Two small columns stand in a plastic cup on the front of a liquid-handling instrument. The cup needs something to hang on. Datum: the middle of the cup's open back, on the instrument's face; y up, z outward, in mm.

- Face: a level slot at y -11 takes M3 nuts anywhere along it.
- Cup: open toward the face, 46 wide and 32 high inside, 38 deep. One M3 screw comes down through its roof at x 0, z 9 and needs a thread.
- The bracket must be hidden by the cup, and the columns, 19 across, stand at z 25.
- Hand load while changing a column: 20 N downward at z 25.
- Salt buffer runs down the face. 1,200 a year.

An angle does this: one leg on the face, one under the cup's roof. I cut it by laser from 1.5 mm stainless 304 and bend it once. Coated steel would have bare cut edges in salt water.

The upright leg is 38 mm wide and reaches from y -15.5 to the top leg's outer face at 15.85. The cup's inside ends at ±16, so the bracket nearly fills its height and the cup can't rock. Two 3.4 mm holes at x ±12 meet the slot; a single screw would let it swing.

20 N at 25 mm makes 0.5 N m. Across the two holes the leg has 31 mm of width, so it bends with 43 MPa, far below yield. Tipping over the lower edge, 4.5 mm below the screws, pulls them with about 110 N together.

The top leg reaches 14 mm out, short of the columns. Its 4.2 mm hole at z 9 takes a clinch nut, since 1.5 mm of sheet gives an M3 thread only three turns. Order the nut in precipitation-hardened stainless, the kind made for stainless sheet: a common one is too soft to bite into 304, and would turn or fall out.

The part in CadQuery (millimetres):

```python
"""Holder bracket."""

import cadquery as cq

SHEET = 1.5
BEND = 2 * SHEET  # outside radius
RAIL_PITCH = 26
FRONT_RAILS = [(18, 464, 554), (18, 109, 113), (341, 388, 292)]  # from x, to x, middle of the pair
HOLDER_AT = (262, 552)
HOLDER = (50, 36, 40)
HOLDER_SCREWS = (-12, 12)
CLEAR = {2.5: 2.9, 3: 3.4, 4: 4.5}
STANDOFF_HOLE = 4.2

HOLDER_SCREW_OUT = 9
BRACKET_TOP = HOLDER[1] / 2 - 2.15
BRACKET_RAIL = FRONT_RAILS[0][2] - RAIL_PITCH / 2 - HOLDER_AT[1]

# The bent sheet, seen from the side
bracket = (
    cq.Workplane("YZ")
    .moveTo(-BRACKET_TOP + 0.3, 0)
    .lineTo(BRACKET_TOP - BEND, 0)
    .tangentArcPoint((BRACKET_TOP, BEND), relative=False)
    .lineTo(BRACKET_TOP, 14)
    .lineTo(BRACKET_TOP - SHEET, 14)
    .lineTo(BRACKET_TOP - SHEET, BEND)
    .tangentArcPoint((BRACKET_TOP - BEND, SHEET), relative=False)
    .lineTo(-BRACKET_TOP + 0.3, SHEET)
    .close()
    .extrude(19, both=True)
)

rail_holes = (
    cq.Workplane("XY")
    .pushPoints([(x, BRACKET_RAIL) for x in HOLDER_SCREWS])
    .circle(CLEAR[3] / 2)
    .extrude(2, both=True)
)
standoff_hole = (
    cq.Workplane("XZ", origin=(0, BRACKET_TOP, 0))
    .pushPoints([(0, HOLDER_SCREW_OUT)])
    .circle(STANDOFF_HOLE / 2)
    .extrude(2, both=True)
)

result = bracket.cut(rail_holes).cut(standoff_hole)
```
